This closes a 400 W motor's front and carries it on a gearbox. Distances run back from the gearbox's face.

- Gearbox: 60 mm square face, 50 mm pilot bore over 3 mm deep, for a pilot 3 mm high, four M4 screws on a 70 mm circle at 45 degrees.
- Shaft seal 14 x 24 x 5, flush with the pilot's end.
- Bearing 15 x 35 x 11, from 3.5 to 14.5. A plate clamps its outer ring from behind with four M2.5 x 16 screws at radius 20.5, at 45 degrees. Its threaded collars are 4 mm across and 1.1 high.
- Motor tube: starts at 8, bore 55.2, 60 mm square with corners recessed to 20 mm from the axis. Four M3 screws come through it at (26.5, 16), seen from behind, and its quarter turns, and end at 2.

Loads: 342 N radial and 138 N axial at the bearing, 3.82 N m of torque. 100,000 a year.

At 100,000 a year I die-cast it in A380 and turn only what must run true: spigot and bearing seat, then pilot and seal seat. Outer walls have 2 degrees of draft, pockets 3.

The flange's ears are 6.5 mm thick. The M3 screws end 2 mm behind the gearbox's face, in cast notches 3 mm deep, which leaves them 5 mm of thread. A 55.18 mm spigot, 3 mm long, centres the tube.

The bearing sits in a boss with a 2.3 mm wall, braced by four ribs and by four lugs that carry the clamp screws. The boss stops at 14.3, so the bearing stands 0.2 mm proud and the plate clamps the ring, not the boss. Recesses 4.3 mm across take the plate's collars. The M2.5 heads lie in a ring groove in the pilot, 0.3 mm under its end, clear of the gearbox. Their holes lead into the motor, so a ring of sealant under each head keeps the gearbox's oil out.

The model, in FreeCAD:

```python
"""Front bracket."""

import math
import FreeCAD as App
import Part
from FreeCAD import Vector

SIZE = 60
HALF = SIZE / 2
RECESS = 20  # from the axis to the walls of the corner recesses
RECESS_R = 6
LOBE_R = 2
LOBE = (26.5, 16)  # middle of a lobe that takes an M3 tie screw
FRONT_BORE = 55.2  # of the motor tube
FRAME_FRONT = 8
CAST_DRAFT = 2
CORE_DRAFT = 3
CAST_R = 0.8
STOCK = 0.5  # on cast faces that are machined
LEAD_IN = 0.4
SPIGOT_PLAY = 0.02
FLANGE_T = 6.5
FLANGE_R = 4
PILOT_D = 50
PILOT_H = 3
BOLT_CIRCLE = 70
BOLT_HOLE = 4.5
NOTCH_DEPTH = 3
NOTCH_R = 3
FRONT_SPIGOT = 3
FRONT_SPIGOT_D = FRONT_BORE - SPIGOT_PLAY
FRONT_SPIGOT_BORE = 52
FACE_GROOVE = (30, 46.8, -0.2)  # inner and outer diameter, floor
SEAL = (14, 24, 5)  # bore, outside, width
SEAL_FLOOR = SEAL[2] + 0.3 - PILOT_H
SEAL_LIP_D = 20
FRONT_BEARING = (15, 35, 11, 21.4)  # 6202, sealed, C3: bore, outside, width, inner ring
FRONT_BEARING_AT = 3.5
FRONT_SHOULDER_D = 30
FRONT_BOSS_D = 39.6
FRONT_BEARING_END = FRONT_BEARING_AT + FRONT_BEARING[2]
FRONT_BOSS_END = FRONT_BEARING_END - 0.2  # the outer ring stands proud, so that the retainer clamps it
RETAINER_SCREW_R = 20.5
RETAINER_HOLE = 2.7
RETAINER_SEAT = (4.3, 1.3)  # takes a collar: diameter, depth
RETAINER_LUG_D = 5.8
RIB_T = 1.8
RIB_TOP = 9
POCKET_R = 1.5
ORIGIN = Vector(0, 0, 0)
AXIS = Vector(0, 0, 1)


def polar(r, angle):
    return r * math.cos(math.radians(angle)), r * math.sin(math.radians(angle))


def tan(angle):
    return math.tan(math.radians(angle))


def pinwheel(x, y):
    return [(x, y), (-y, x), (-x, -y), (y, -x)]


TIE_POINTS = pinwheel(*LOBE)
BOLT_POINTS = pinwheel(*polar(BOLT_CIRCLE / 2, 45))
RETAINER_POINTS = pinwheel(*polar(RETAINER_SCREW_R, 45))


def around(shape, start=0):
    """Four copies about z."""
    return [shape.rotated(ORIGIN, AXIS, start + 90 * i) for i in range(4)]


def loft(lower, upper):
    return Part.makeLoft([lower, upper], True, True)


def rounded_wire(corners):
    """A closed wire round (point, fillet) corners."""
    path = []
    for i, (p, radius) in enumerate(corners):
        if not radius:
            path.append((p,))
            continue
        u = (corners[i - 1][0] - p).normalize()
        v = (corners[(i + 1) % len(corners)][0] - p).normalize()
        half = u.getAngle(v) / 2
        reach = radius / math.tan(half)
        middle = (u + v).normalize() * (radius / math.sin(half) - radius)
        path.append((p + u * reach, p + middle, p + v * reach))
    edges = []
    for i, stop in enumerate(path):
        edges.append(Part.LineSegment(path[i - 1][-1], stop[0]).toShape())
        if len(stop) == 3:
            edges.append(Part.Arc(*stop).toShape())
    return Part.Wire(edges)


def half_section(points):
    """A closed outline of (radius, z) or (radius, z, fillet) corners, to be revolved about z."""
    return Part.Face(rounded_wire([(Vector(c[0], 0, c[1]), c[2] if len(c) == 3 else 0) for c in points]))


def turned(section):
    return section.revolve(ORIGIN, AXIS, 360)


def flange_outline(z, inset=0):
    return rounded_wire([(Vector(x, y, z), FLANGE_R - inset) for x, y in pinwheel(HALF - inset, HALF - inset)])


def body_outline(z, inset=0):
    """The square section with its four corner recesses."""
    side, wall = HALF - inset, RECESS - inset
    corners = []
    for lobe, recess, next_lobe in zip(pinwheel(side, wall), pinwheel(wall, wall), pinwheel(wall, side)):
        corners += [(Vector(lobe[0], lobe[1], z), LOBE_R - inset),
                    (Vector(recess[0], recess[1], z), RECESS_R + inset),
                    (Vector(next_lobe[0], next_lobe[1], z), LOBE_R - inset)]
    return rounded_wire(corners)


def slot_outline(z, x1, x2, y, r):
    """A slot along x, with its ends centred on x1 and x2."""
    edges = [
        Part.Arc(Vector(x2, y - r, z), Vector(x2 + r, y, z), Vector(x2, y + r, z)),
        Part.LineSegment(Vector(x2, y + r, z), Vector(x1, y + r, z)),
        Part.Arc(Vector(x1, y + r, z), Vector(x1 - r, y, z), Vector(x1, y - r, z)),
        Part.LineSegment(Vector(x1, y - r, z), Vector(x2, y - r, z)),
    ]
    return Part.Wire([e.toShape() for e in edges])


def flange_notches(z, reach, depth):
    """Reliefs in the flange's face, where the tie screws end."""
    x, y = LOBE
    return around(loft(slot_outline(z, x, x + reach, y, NOTCH_R),
                       slot_outline(z - depth, x, x + reach, y, NOTCH_R + depth * tan(CORE_DRAFT))))


def pocket_outline(z, inner, outer, inset=0):
    """The pocket between the rib on the x axis and the lug at 45 degrees."""
    def at(centre, r, angle):
        x, y = polar(r, angle)
        return Vector(centre[0] + x, centre[1] + y, z)

    near, far = inner + POCKET_R, outer - POCKET_R
    rib, lug = RIB_T / 2 + POCKET_R, (RETAINER_LUG_D + 1) / 2 + POCKET_R
    rib_near, rib_far = math.degrees(math.asin(rib / near)), math.degrees(math.asin(rib / far))
    lug_near, lug_far = 45 - math.degrees(math.asin(lug / near)), 45 - math.degrees(math.asin(lug / far))
    # Corners: distance and angle of the centre, then start and end of the arc
    corners = [(near, rib_near, rib_near + 180, 270), (far, rib_far, 270, rib_far + 360),
               (far, lug_far, lug_far, 135), (near, lug_near, 135, lug_near + 180)]
    a, b, c, d = [[at(polar(r, angle), POCKET_R - inset, t) for t in (start, (start + end) / 2, end)]
                  for r, angle, start, end in corners]
    edges = [
        Part.Arc(*a),
        Part.LineSegment(a[2], b[0]),
        Part.Arc(*b),
        Part.Arc(b[2], at((0, 0), outer - inset, (rib_far + lug_far) / 2), c[0]),
        Part.Arc(*c),
        Part.LineSegment(c[2], d[0]),
        Part.Arc(*d),
        Part.Arc(d[2], at((0, 0), inner + inset, (rib_near + lug_near) / 2), a[0]),
    ]
    return Part.Wire([e.toShape() for e in edges])


def cast_spigot(d, face, end):
    """Half the section of a spigot that stands on `face`, with stock, draft and a rounded root."""
    r, below = d / 2 + STOCK, face - math.copysign(1, end - face)
    return half_section([(0, end), (r, end), (r + 0.12, face, 0.6), (r + 0.9, face), (r + 0.9, below), (0, below)])


def front_bracket_casting():
    """As it leaves the die, which parts on the floor of the notches."""
    spigot_end, boss_end, nose = FRAME_FRONT + FRONT_SPIGOT + STOCK, FRONT_BOSS_END + STOCK, -PILOT_H - STOCK
    core, draft, web = tan(CORE_DRAFT), tan(CAST_DRAFT), FRONT_BEARING_AT + STOCK

    casting = loft(flange_outline(NOTCH_DEPTH), flange_outline(FLANGE_T, (FLANGE_T - NOTCH_DEPTH) * draft))
    casting = casting.makeFillet(0.5, [e for e in casting.Edges if e.CenterOfMass.z > FLANGE_T - 0.01])
    casting = casting.fuse(loft(flange_outline(-STOCK, (NOTCH_DEPTH + STOCK) * draft), flange_outline(NOTCH_DEPTH))).removeSplitter()
    body_start, body_end = FLANGE_T - 1, FRAME_FRONT + STOCK
    casting = casting.fuse(loft(body_outline(body_start, (body_start - NOTCH_DEPTH) * draft),
                                body_outline(body_end, (body_end - NOTCH_DEPTH) * draft))).removeSplitter()
    casting = casting.cut(flange_notches(NOTCH_DEPTH, 6, NOTCH_DEPTH + 1))
    casting = casting.fuse(turned(cast_spigot(PILOT_D, -STOCK, nose))).removeSplitter()
    casting = casting.fuse(turned(cast_spigot(FRONT_BORE, FRAME_FRONT + STOCK, spigot_end))).removeSplitter()

    # Hollow round the bearing boss, and pockets between the ribs that brace the boss
    root, rim = FRONT_BOSS_D / 2 + (boss_end - RIB_TOP) * draft, FRONT_SPIGOT_BORE / 2 - (spigot_end - RIB_TOP) * core
    casting = casting.fuse(Part.makeCylinder(FRONT_SPIGOT_BORE / 2 - 1, boss_end - web, Vector(0, 0, web))).removeSplitter()
    hollow = turned(half_section([(FRONT_BOSS_D / 2, boss_end), (root, RIB_TOP, 0.5), (rim, RIB_TOP, 0.5),
                                  (FRONT_SPIGOT_BORE / 2, spigot_end), (FRONT_SPIGOT_BORE / 2, boss_end)]))
    casting = casting.cut(hollow.rotated(ORIGIN, AXIS, 45))  # the seam goes under a lug
    pocket = loft(pocket_outline(web, root + 0.55, rim - 0.55, (RIB_TOP - web) * core),
                  pocket_outline(RIB_TOP, root + 0.55, rim - 0.55))
    pocket = pocket.makeFillet(CAST_R, [e for e in pocket.Edges if e.CenterOfMass.z < web + 0.01])
    casting = casting.cut(around(pocket) + around(pocket.mirror(ORIGIN, Vector(1, -1, 0))))

    # lugs for the retainer's screws
    lug = loft(slot_outline(RIB_TOP, RETAINER_SCREW_R - 2, RETAINER_SCREW_R, 0, RETAINER_LUG_D / 2 + (boss_end - RIB_TOP) * draft),
               slot_outline(boss_end, RETAINER_SCREW_R - 2, RETAINER_SCREW_R, 0, RETAINER_LUG_D / 2))
    casting = casting.fuse(around(lug, 45)).removeSplitter()

    # Cored seats of bearing and seal
    seat, lip = FRONT_BEARING[1] / 2 - STOCK, SEAL_LIP_D / 2 - STOCK
    casting = casting.cut(turned(half_section([
        (0, nose), (SEAL[1] / 2 - STOCK + 0.1, nose), (SEAL[1] / 2 - STOCK - 0.2, SEAL_FLOOR - STOCK), (lip, SEAL_FLOOR - STOCK),
        (lip - 0.1, NOTCH_DEPTH), (lip, web), (seat - 0.3, web, CAST_R), (seat + 0.2, boss_end), (0, boss_end)])))
    inner, outer, floor = FACE_GROOVE[0] / 2, FACE_GROOVE[1] / 2, FACE_GROOVE[2]
    lean = (floor - nose) * core
    return casting.cut(turned(half_section([(inner, nose), (outer, nose), (outer - lean, floor, 0.5), (inner + lean, floor, CAST_R)])))


FRONT_SPIGOT_CUT = [(FRONT_SPIGOT_D / 2 - LEAD_IN, FRAME_FRONT + FRONT_SPIGOT), (FRONT_SPIGOT_D / 2, FRAME_FRONT + FRONT_SPIGOT - LEAD_IN), (FRONT_SPIGOT_D / 2, FRAME_FRONT)]
FRONT_SEAT_CUT = [(FRONT_BEARING[1] / 2 + LEAD_IN, FRONT_BOSS_END), (FRONT_BEARING[1] / 2, FRONT_BOSS_END - LEAD_IN), (FRONT_BEARING[1] / 2, FRONT_BEARING_AT),
                  (FRONT_SHOULDER_D / 2, FRONT_BEARING_AT), (FRONT_SHOULDER_D / 2, FRONT_BEARING_AT - STOCK), (SEAL_LIP_D / 2, FRONT_BEARING_AT - STOCK), (SEAL_LIP_D / 2, SEAL_FLOOR)]
PILOT_CUT = [(PILOT_D / 2 - LEAD_IN, -PILOT_H), (PILOT_D / 2, LEAD_IN - PILOT_H), (PILOT_D / 2, 0)]
SEAL_SEAT_CUT = [(SEAL[1] / 2 + 0.3, -PILOT_H), (SEAL[1] / 2, 0.8 - PILOT_H), (SEAL[1] / 2, SEAL_FLOOR)]

clear, spigot_end = SIZE, FRAME_FRONT + FRONT_SPIGOT
bracket = front_bracket_casting()
bracket = bracket.cut(turned(half_section([(FRONT_SPIGOT_BORE / 2 - 1, spigot_end), *FRONT_SPIGOT_CUT, (clear, FRAME_FRONT), (clear, spigot_end + 1), (FRONT_SPIGOT_BORE / 2 - 1, spigot_end + 1)])))
bracket = bracket.cut(turned(half_section([(0, FRONT_BOSS_END + 1), (clear, FRONT_BOSS_END + 1), (clear, FRONT_BOSS_END), *FRONT_SEAT_CUT, *SEAL_SEAT_CUT[::-1], *PILOT_CUT,
                                           (clear, 0), (clear, -PILOT_H - 1), (0, -PILOT_H - 1)])))
bracket = bracket.cut([Part.makeCylinder(RETAINER_HOLE / 2, FRONT_BOSS_END + PILOT_H, Vector(x, y, -PILOT_H)) for x, y in RETAINER_POINTS])
bracket = bracket.cut([Part.makeCylinder(RETAINER_SEAT[0] / 2, RETAINER_SEAT[1], Vector(x, y, FRONT_BOSS_END - RETAINER_SEAT[1])) for x, y in RETAINER_POINTS])
bracket = bracket.cut([Part.makeCylinder(BOLT_HOLE / 2, FRAME_FRONT, Vector(x, y, 0)) for x, y in BOLT_POINTS])
bracket = bracket.cut([Part.makeCylinder(3 / 2, FRAME_FRONT, Vector(x, y, 0)) for x, y in TIE_POINTS])  # tapped M3

result = bracket.removeSplitter()
Part.show(result)
```
